A toy gauntlet has a round drum at the elbow, and its far side needs a cover disc. The disc also carries a snap-in centre cap and a curved guard on its rim.

Take the drum's axis as datum, and distances out from the toy's middle plane. The drum is 42 in radius with its face at 54 out. A central boss of 6.4 diameter rises to 60 out, with a 2.4 hole. A 3 mm hole in the face, 24.7 behind the axis and 26.9 below, is free for locating. It is 1.6 deep, with the wall of the battery cuff right behind it.

The cap has four legs, 30° wide, at 60° and 120° to each side of the line to that hole. Their outer radius is 16.1, and a bead on each catches at 59.5 out. The cap's rim lies at 65.2. The guard has two 2.94 pegs at 36.5 radius, 30° to each side of the same line.

Two screws with 5.7 heads, 16 ahead of and behind the axis and 25 below it, are driven after the disc is on. Build 100,000 a year.

The disc is a shallow ABS dish, moulded in a plain open-and-shut tool, because every hole and seat can point along the axis.

- It sits on the central boss, held by one screw. A short collar round the boss centres it, and a 2.8 mm peg in the shell's hole stops it from turning.
- The outside steps up from 42 radius at the face to a ring at 65 out, just under the cap's rim.
- The cap's floor is 1.6 thick, from 60 to 61.6 out. Four windows, 34° wide, let the 30° legs through with 2° to spare on each side, and the beads catch under the floor.
- Two 3 mm holes take the guard's pegs.
- Two 6.2 mm holes stand over the late screws, so heads and driver pass with the disc already fitted.

The gate needs a place where its stub won't show or foul. I cut a flat 0.5 deep into the rim, where the guard covers it.

The part in build123d (millimetres):

```python
"""Far disc. Two holes let the driver through to the cuff's screws.

It is drawn about the drum's axis: z is the distance out from the toy's middle plane, x points to the locating hole
(behind and below the axis), and y points ahead and down. DRUM and CUFF_SCREWS are in the toy's own x (back) and z (up).
"""

from math import atan2, cos, degrees, hypot, radians, sin, tan
from build123d import *

WALL = 1.6
DRAFT, FINE = 1, 0.6  # degrees: usual, and on seats and deep ribs
GATE_FLAT = 0.5  # on a round edge, keeps the stub of a gate off the neighbour
PLAY = 0.2  # of the locating peg in its hole, on the diameter, and from the peg's end to the cuff
CLEAR = 3.4
PEG = 3
ARM_OUT = 54
DRUM, DRUM_R = (213, 46), 42
CUFF_SCREWS = [(DRUM[0] + dx, 21) for dx in (-16, 16)]  # under the discs
DISC_SEAT, DISC_HUB, DISC_TOP = 60, 62.8, 65
DISC_PEG_R = 36.5  # a peg under the middle of the guard enters the forearm's wall, and keeps the disc from turning
CAP_R = 16.1
CAP_LEGS = (-120, -60, 60, 120)
CAP_LEG_SPAN = 30
GUARD_MID = -47.5
GUARD_PEGS = (-30, 30)
CUFF_OUT = ARM_OUT - WALL


def polar(r, angle, at=(0, 0)):
    return at[0] + r * cos(radians(angle)), at[1] + r * sin(radians(angle))


def outline(points):
    """A flat shape through corners (x, y), or (x, y, radius) where they are rounded."""
    with BuildSketch() as shape:
        Polygon(*[p[:2] for p in points], align=None)
        for p in points:
            if len(p) == 3:
                fillet(shape.vertices().sort_by_distance((p[0], p[1], 0))[0], p[2])
    return shape.sketch


def rect(x0, x1, y0, y1, r=0):
    return outline([(x, y, r) if r else (x, y) for x, y in ((x0, y0), (x1, y0), (x1, y1), (x0, y1))])


def discs(d, *places):
    with BuildSketch() as shape:
        with Locations(*(places or [(0, 0)])):
            Circle(d / 2)
    return shape.sketch


def arc_band(r0, r1, a0, a1, at=(0, 0)):
    with BuildSketch() as shape:
        with BuildLine():
            for r in (r0, r1):
                CenterArc(at, r, a0, a1 - a0)
            for a in (a0, a1):
                Line(polar(r0, a, at), polar(r1, a, at))
        make_face()
    return shape.sketch


def prism(shape, a, b, plane=Plane.XY, draft=DRAFT):
    """The shape at height a over the plane, run to height b; it narrows on the way by the draft."""
    solids = []
    for face in shape.faces():
        solid = Solid.extrude(face.translate((0, 0, a)), Vector(0, 0, b - a))
        if draft:
            flanks = [f for f in solid.faces() if abs(f.normal_at().Z) < 0.5]
            solid = solid.draft(flanks, Plane((0, 0, a), z_dir=(0, 0, b - a)), draft)
        solids.append(solid.transform_shape(plane.reverse_transform))
    return Part(solids) if len(solids) > 1 else solids[0]


def pad(shape, a, b, plane=Plane.XY, draft=DRAFT):
    add(prism(shape, a, b, plane, draft))


def pocket(shape, a, b, plane=Plane.XY, draft=DRAFT):
    add(prism(shape, a, b, plane, draft), mode=Mode.SUBTRACT)


def bore(d, places, a, b, plane=Plane.XY):
    """Holes that straight core pins form."""
    pocket(discs(d, *places), a, b, plane, 0)


def turned(points, plane=Plane.XY):
    """The solid that a section through corners (radius, height) sweeps about the plane's normal."""
    return Solid.revolve(Plane.XZ * outline(points).face(), 360, Axis.Z).transform_shape(plane.reverse_transform)


def lean(run, draft=FINE):
    return run * tan(radians(draft))


DISC_SECTION = [(DRUM_R, ARM_OUT), (DRUM_R - 0.05, 56), (31.5, 61), (30, 60.4), (28.5, 62), (24, DISC_TOP - 0.3, 5), (20, DISC_TOP)]


def guard_pegs():
    return [polar(36.5, a) for a in GUARD_PEGS]


def at_cap_legs(r0, r1, span):
    return Sketch() + [arc_band(r0, r1, a - span / 2, a + span / 2) for a in CAP_LEGS]


def make_rear_disc():
    recess, peg = [(CAP_R + lean(z - DISC_SEAT, DRAFT), z) for z in (DISC_TOP, DISC_SEAT + WALL)], (DISC_PEG_R, 0)
    with BuildPart() as disc:
        add(turned([*DISC_SECTION, *recess, (4.5, DISC_SEAT + WALL), (4.2, DISC_HUB), (CLEAR / 2, DISC_HUB), (CLEAR / 2, DISC_SEAT), (3.3, DISC_SEAT), (3.4, 58), (4.8, 58), (4.9, DISC_SEAT),
                    (17.9, DISC_SEAT), (18, 63), (23.5, 62.6), (27, 60.3), (29.5, 58.4), (31.3, 58.8), (39.9, 54.7), (40, ARM_OUT)]))
        pocket(rect(DRUM_R - GATE_FLAT, DRUM_R + 1, -10, 10), ARM_OUT, DISC_SEAT, draft=-DRAFT)  # under the guard
        bore(PEG, guard_pegs(), ARM_OUT, DISC_TOP)
        pocket(at_cap_legs(CAP_R - 1.8, CAP_R, CAP_LEG_SPAN + 4), DISC_SEAT, DISC_SEAT + WALL, draft=-DRAFT)  # windows for the cap's legs
        pad(discs(4.4, peg), ARM_OUT + 0.3, 57.5, draft=-DRAFT)
        pad(discs(PEG - PLAY, peg), ARM_OUT + 0.3, CUFF_OUT + PLAY)
        chamfer(disc.faces().sort_by(Axis.Z)[0].edges(), 0.3)
    return disc.part


places = [(hypot(x - DRUM[0], z - DRUM[1]), GUARD_MID - degrees(atan2(z - DRUM[1], x - DRUM[0]))) for x, z in CUFF_SCREWS]
with BuildPart() as disc:
    add(make_rear_disc())
    bore(6.2, [polar(*place) for place in places], ARM_OUT, DISC_TOP)

result = disc.part
```
